The right forearm of a toy robot is a barrel that closes round the elbow's ball and the hand's peg, and this is its rear half; a 90 N pull on the hand must not open it. From the ball's centre, with x to the robot's left, y up the forearm and the halves meeting at z = 0, it holds a 7 mm ball whose 4.6 mm stem, with a 7 mm collar from 7.5 mm out, swings from straight up to 80° towards +x, a rubber ring (4.5 mm bore, 1.5 mm cord) centred 2.6 mm below, and a 4 mm peg that enters at y = −11 with a head 6.4 mm across and 1.1 mm thick, topped at −8.45 and pressed by a rubber pad 3 mm across and 1.5 mm thick. The front half brings a pin 1.4 mm across and 1.5 mm long at x = −4.1, y = 2.9, and a pilot for a 1.7 × 8 mm screw at y = −5.3; 50,000 a year.

A split barrel lets ball, ring, pad and peg be laid in from the front, which a closed one would not. It is moulded in white ABS, 15.6 mm across and 16.8 mm long, with a 1.3 mm wall.

The pull presses the ball up against the cap. The slot for the stem cuts that cap open, so two ribs, 2.2 mm either side of the middle and 1.1 mm thick, run from the ring's cup up to it. They brace the slot's cheeks and carry the seat round to the slot's side.

The ball's seat is 7.2 mm across. A cross rib below holds the pad in a 3.5 mm pocket, and the 1.3 mm end wall retains the peg's head. The barrel is cut away at a slant on the inner side to clear the bend.

The screw's head sits in a 3.6 mm well, 4.5 mm behind the joint, which leaves 3.5 mm of thread for the front half. A 1.5 mm hole takes the pin. The raised hood and panel are decoration.

CAD program (CadQuery, mm):

```python
"""Right cuff rear."""

from math import cos, radians, sin, sqrt, tan
import cadquery as cq

CUFF_LENGTH = 11  # elbow ball to wrist
DRAFT = 1.5
PLAY = 0.1  # round balls, spigots and inset panels
ELBOW_BALL = 7
ORING = (4.5, 1.5)  # bore, cord; nitrile, 70 Shore A
RING_SQUEEZE = 0.3  # before the play is taken up
RING_D, RING_WALL, RING_RIB = ORING[0] + 2 * ORING[1], 1.2, 1  # its cup: bore, depth; then the wall round the screw's well and behind the pad
PAD, PAD_POCKET = (3, 1.5), 3.5  # rubber pad at the wrist: diameter, thickness; its pocket leaves it room to bulge
CUFF_SCREW = (1.7, 8, 1.35, 1.9, 3.6)  # into ABS
SPIGOT_D = 3.5  # the post round this part's screw, which has no spigot
RIB = 1.1
ELBOW_STEM, ELBOW_BEND = 4.6, 80
CUFF_D, CUFF_TOP, CUFF_WALL = 15.6, 5.8, 1.3
CUFF_FLANK = [(0, -4), (0.55, -0.8), (1.8, 2.2), (3.3, CUFF_TOP - 0.2)]  # how far the barrel draws in, Y
CUFF_SLANT = [(-0.8, 6.6), (-8.4, -3.2)]  # cut away on the inner side
HOOD = [(9, -2.6), (-0.6, -1.6), (-2.2, 0), (-1.2, 3.4), (0.6, 5), (9, 5)]
HOOD_PROUD, CUFF_PANEL_PROUD, CUFF_PANEL = 0.3, 0.4, (-9.8, -4.1, 5.2)  # panel: Y from, to, and how far from the middle it begins, on the inner side
CUFF_BOSS_D, CUFF_SCREW_Y = 2.6, -5.3
CUFF_SCREW_FLOOR, CUFF_ROOM_TOP = 4.5, 1.6
CUFF_STUBS = [(4.4, 1.3), (2.2, 1.1)]  # ribs are the cup's wall: X and thickness; the inner two run up to the cap: they brace the slot's cheeks, and seat the ball against a pull on a bent elbow
CUFF_PIN, CUFF_PIN_D, CUFF_PIN_L = (4.1, 2.9), 1.4, 1.5
WRIST_D = 4
WRIST_HEAD_T = 1.1
WRIST_TOP = CUFF_WALL + 0.15 + WRIST_HEAD_T  # of the peg, over the wrist
WRIST_SQUEEZE, CUFF_RIB = 0.45, 5.6  # a pad in the cuff's rib presses on the peg's head, and is squeezed 20% once the play is taken up
SIDES = (1, -1)
FAR = 40
UPRIGHT = cq.Plane(origin=(0, 0, 0), xDir=(0, 0, -1), normal=(1, 0, 0))


def slope(angle):
    return tan(radians(angle))


def pin(d, start, end, draft=DRAFT, at=(0, 0)):
    """A round along Z, d across at start; it narrows toward end by the draft, or widens if that is negative."""
    length = abs(end - start)
    foot, direction = cq.Vector(at[0], at[1], start), cq.Vector(0, 0, end - start)
    if draft:
        solid = cq.Solid.makeCone(d / 2, d / 2 - length * slope(draft), length, foot, direction)
    else:
        solid = cq.Solid.makeCylinder(d / 2, length, foot, direction)
    return cq.Workplane(obj=solid)


def block(w, h, start, end, draft=DRAFT, at=(0, 0)):
    """The same with a rectangular section."""
    less = abs(end - start) * slope(draft)
    return (
        cq.Workplane("XY", origin=(at[0], at[1], start))
        .rect(w, h)
        .workplane(offset=end - start)
        .rect(w - 2 * less, h - 2 * less)
        .loft(ruled=True)
    )


def patch(body, points, corner):
    """What an outline stamps out of a body: raised panels are patches of a slightly larger skin."""
    zone = (
        cq.Workplane("XY", origin=(0, 0, -1))
        .polyline(points)
        .close()
        .extrude(FAR + 1)
        .edges("|Z")
        .fillet(corner)
    )
    return zone.intersect(body)


def turned(points):
    return cq.Workplane(UPRIGHT).polyline(points).close().revolve(360, (0, 0, 0), (0, 1, 0))


def ball(d):
    return (
        cq.Workplane(UPRIGHT)
        .moveTo(0, -d / 2)
        .threePointArc((d / 2, 0), (0, d / 2))
        .close()
        .revolve(360, (0, 0, 0), (0, 1, 0))
    )


def ring_floor(ball_d):
    """From a ball's centre to the far side of its O-ring."""
    rise = sqrt(((ball_d + ORING[1]) / 2 - RING_SQUEEZE) ** 2 - (sum(ORING) / 2) ** 2)
    return rise + ORING[1] / 2


def ring_pocket(ball_d):
    """The room for an O-ring on the -Y side of a ball; each shell holds half of it."""
    r, floor = RING_D / 2, ring_floor(ball_d)
    return turned([(0, -1), (r, -1), (r, -floor), (0, -floor - 0.1)])


def ring_ribs(ball_d, width, up_to, stubs):
    """The O-ring's cup in ABS: a floor and two pairs of ribs, of which the second runs up to that Y."""
    floor = ring_floor(ball_d)
    ribs = block(width, RIB, -1, 25, -0.5, (0, -floor - RIB / 2))
    for (x, thickness), high in zip(stubs, (RING_WALL - floor, up_to)):
        for s in SIDES:
            ribs = ribs.union(block(thickness, high + floor + 0.5, -1, 25, -0.5, (s * x, (high - floor - 0.5) / 2)))
    return ribs


def cuff_skin(proud=0):
    r = CUFF_D / 2 + proud
    flank = [(r - less, y) for less, y in CUFF_FLANK]
    return (
        cq.Workplane(UPRIGHT)
        .moveTo(*flank[-1])
        .lineTo(0, CUFF_TOP)
        .lineTo(0, -CUFF_LENGTH)
        .lineTo(r - 0.9, 0.2 - CUFF_LENGTH)
        .radiusArc((r - 0.2, 0.9 - CUFF_LENGTH), -0.75)
        .spline(flank, includeCurrent=True)
        .close()
        .revolve(360, (0, 0, 0), (0, 1, 0))
    )


def elbow_slot():
    """Room for the arm's stem from straight to fully bent."""
    r = ELBOW_STEM / 2 + PLAY
    bend = radians(ELBOW_BEND)
    heel = (-r * cos(bend), -r * sin(bend))
    end = (-20 * sin(bend), 20 * cos(bend))
    return (
        cq.Workplane("XY")
        .polyline([(r, 0), (r, 20), (-20 * sin(bend / 2), 20), end, (heel[0] + end[0], heel[1] + end[1]), heel])
        .close()
        .extrude(r + PLAY, taper=2)
    )


def wrist_bore():
    r = WRIST_D / 2 + PLAY
    top = CUFF_WALL + 0.6 - CUFF_LENGTH
    return turned([(0, -FAR), (r, -FAR), (r, top), (0, top)])


def cuff_slant(inset=0):
    """What is cut away from the cuff on the inner side, or from the room inside that wall."""
    (x0, y0), (x1, y1) = CUFF_SLANT
    return (
        cq.Workplane(cq.Plane(origin=(x0, y0, 0), normal=(y1 - y0, x0 - x1, 0.5)))
        .workplane(offset=-inset)
        .rect(2 * FAR, 2 * FAR)
        .extrude(FAR)
    )


def cuff_half():
    """One half of the left cuff, on the front side: a shell, with the elbow's seat in its cap and ribs for the O-ring and the wrist's pad."""
    low, high, wide = CUFF_PANEL
    floor, r = CUFF_WALL - CUFF_LENGTH, CUFF_D / 2
    peg = WRIST_TOP - CUFF_LENGTH
    seat = peg - WRIST_SQUEEZE + PAD[1]
    room = (
        turned([(0, floor), (r, floor + 0.2), (r, CUFF_ROOM_TOP - 0.2), (0, CUFF_ROOM_TOP)])
        .intersect(cuff_skin(-CUFF_WALL))
        .cut(cuff_slant(CUFF_WALL))
        .cut(ring_ribs(ELBOW_BALL, CUFF_D, CUFF_ROOM_TOP, CUFF_STUBS))
        .cut(block(CUFF_RIB, seat + RING_RIB - peg - 0.3, -1, 9, -1, (0, (peg + 0.3 + seat + RING_RIB) / 2)))
        .cut(pin(SPIGOT_D, -1, 9, -0.5, (0, CUFF_SCREW_Y)))
    )
    hood = patch(cuff_skin(HOOD_PROUD), HOOD, 0.8).edges("not(|Z or <Z)").fillet(HOOD_PROUD + 0.1)
    panel = patch(
        cuff_skin(CUFF_PANEL_PROUD),
        [(-9, low), (-wide, low + 0.2), (-wide, high - 0.2), (-9, high)],
        0.4,
    )
    return (
        cuff_skin()
        .union(hood)
        .union(panel)
        .union(pin(CUFF_BOSS_D + 1.2, r - 2, r, 25))
        .cut(cq.Workplane("XY").rect(2 * FAR, 2 * FAR).extrude(-FAR))
        .cut(cuff_slant())
        .cut(room)
        .cut(turned([(0, peg), (PAD_POCKET / 2, peg), (PAD_POCKET / 2, seat), (0, seat + 0.05)]))
        .cut(elbow_slot())
        .cut(ring_pocket(ELBOW_BALL))
        .cut(ball(ELBOW_BALL + 2 * PLAY))
        .cut(wrist_bore())
    )


def make_left_cuff_rear():
    screw = (0, CUFF_SCREW_Y)
    well = pin(CUFF_SCREW[4] + 2 * RING_RIB, -RING_D / 2 - 0.05, -CUFF_D / 2, -DRAFT, screw).intersect(
        cuff_skin(-CUFF_WALL / 2)
    )
    return (
        cuff_half()
        .mirror("XY")
        .union(well)
        # recess for the screw's head, and its clearance hole
        .cut(pin(CUFF_SCREW[4], -CUFF_SCREW_FLOOR, -30, -DRAFT, screw))
        .cut(pin(CUFF_SCREW[3], 1, -CUFF_SCREW_FLOOR - 1, 0, screw))
        .cut(pin(CUFF_PIN_D + PLAY, 0, -CUFF_PIN_L - 0.5, at=CUFF_PIN))
    )


result = make_left_cuff_rear().mirror("YZ")
```
